Two large joints of a robot arm each need a first gear between servo motor and reducer. One design must serve both. Distances are from the motor's mounting face, along its shaft.

- Motor shaft: 35 mm diameter, shoulder at 8 mm, end at 70 mm; key 10 mm wide, 3 mm proud, from 12 to 52.5 mm; M10 thread in the end.
- The gear drives three reducer gears spaced 120° apart, module 2, lying from 107 to 123 mm. They have 57 teeth at 75 mm centres in one joint, 48 at 66 mm in the other.
- The reducer's carrier begins at 125 mm, with a 40 mm bore.
- The casting's opening round the shaft is 80 mm.
- Torque: 40 N m continuous, 80 N m peak, up to 4,000 rpm, in grease.
- The gear must come out with the motor.
- 3,000 a year.

Both centre distances give the same answer: 2 × 75 / 2 - 57 = 18 teeth, and 66 - 48 = 18. The teeth run from 103 to 124 mm, so they cover the mating gears and stop 1 mm short of the carrier.

At peak the teeth carry 80 / 0.018 = 4,400 N, shared by three meshes. Hence 16MnCr5, hobbed, case-hardened and ground where it fits.

The pinion is too small to sit over a 35 mm shaft, so it stands ahead of it on a 55 mm hub. A 30 mm neck, just under the 31 mm tooth root, lets the hob run out. Torsion there is about 15 MPa.

The key sees 80 / 0.0175 = 4,570 N on 3 × 40.5 mm, or 38 MPa. Its blind keyway ends in a groove where the slotting tool runs out. An M10 bolt through the 11 mm bore draws the gear onto the shaft and holds it there, so both leave with the motor.

CAD program (CadQuery, mm):

```python
"""Main input gear."""

import math
import cadquery as cq

LEAD_IN = 0.8
BACKLASH = 0.04

# motor shaft and its key
SHAFT, KEY, KEY_TOP = 35, 10, 3

# (diameter, end) of each step, from START up
START = 8
OUTSIDE = [(55, 82), (30, 103), (40, 124)]
BORE = [(35, 70), (11, 124)]

MODULE, TEETH = 2, 18
GEAR_START, GEAR_STOP = 103, 124
INPUT_RELIEF = (44, 56, 62)  # diameter and ends of the groove in which the slotting tool runs out


def polar(r, angle):
    return r * math.cos(math.radians(angle)), r * math.sin(math.radians(angle))


def contour(start, steps, way=1):
    """(radius, z) along a stepped shaft (way 1) or bore (way -1), every outer corner chamfered."""
    points, low = [], start
    for k, (d, high) in enumerate(steps):
        r = d / 2
        drops = [way * (r - steps[n][0] / 2) if 0 <= n < len(steps) else 2 * LEAD_IN for n in (k - 1, k + 1)]
        a, b = (min(LEAD_IN, max(drop, 0) / 2) for drop in drops)
        points += [(r - way * a, low), (r, low + a)] if a else [(r, low)]
        points += [(r, high - b), (r - way * b, high)] if b else [(r, high)]
        low = high
    return points


def half_tooth(module, teeth, r):
    """Half the angle, in degrees, of a 20 degree involute tooth at radius r."""
    pressure = math.radians(20)
    there = math.acos(min(1, module * teeth / 2 * math.cos(pressure) / r))
    return math.degrees((math.pi / 2 - BACKLASH / module) / teeth + math.tan(pressure) - pressure - math.tan(there) + there)


def gear_outline(sketch, module, teeth):
    """A spur gear with a tooth on +x."""
    pitch = module * teeth / 2
    root, tip = pitch - 1.25 * module, pitch + module + 0.1
    foot = pitch * math.cos(math.radians(20))
    flank = [(r, half_tooth(module, teeth, r)) for r in (foot, (foot + tip) / 2, tip)]
    for k in range(teeth):
        turn = 360 * k / teeth
        rise, fall = ([polar(r, turn + way * half) for r, half in flank] for way in (-1, 1))
        before, after = (polar(root, turn + way * flank[0][1]) for way in (-1, 1))
        sketch = sketch.lineTo(*before) if k else sketch.moveTo(*before)
        sketch = (
            sketch.lineTo(*rise[0])
            .threePointArc(rise[1], rise[2])
            .lineTo(*fall[2])
            .threePointArc(fall[1], fall[0])
            .lineTo(*after)
        )
    return sketch.close()


part = (
    cq.Workplane("XZ")
    .polyline(contour(START, OUTSIDE) + contour(START, BORE, -1)[::-1])
    .close()
    .revolve(360, (0, 0, 0), (0, 1, 0))
)

blank = cq.Workplane("XY", origin=(0, 0, GEAR_START)).circle(MODULE * (TEETH / 2 + 2))
part = part.cut(gear_outline(blank, MODULE, TEETH).extrude(GEAR_STOP - GEAR_START))

relief_d, relief_start, relief_stop = INPUT_RELIEF
keyway_high = SHAFT / 2 + KEY_TOP + 0.3  # over the axis, toward +x
keyway = cq.Workplane("XY", origin=(0, 0, START)).box(
    keyway_high, KEY, relief_start + 2 - START, centered=(False, True, False)
)
relief = cq.Workplane("XY", origin=(0, 0, relief_start)).circle(relief_d / 2).extrude(relief_stop - relief_start)

result = part.cut(keyway).cut(relief)
```
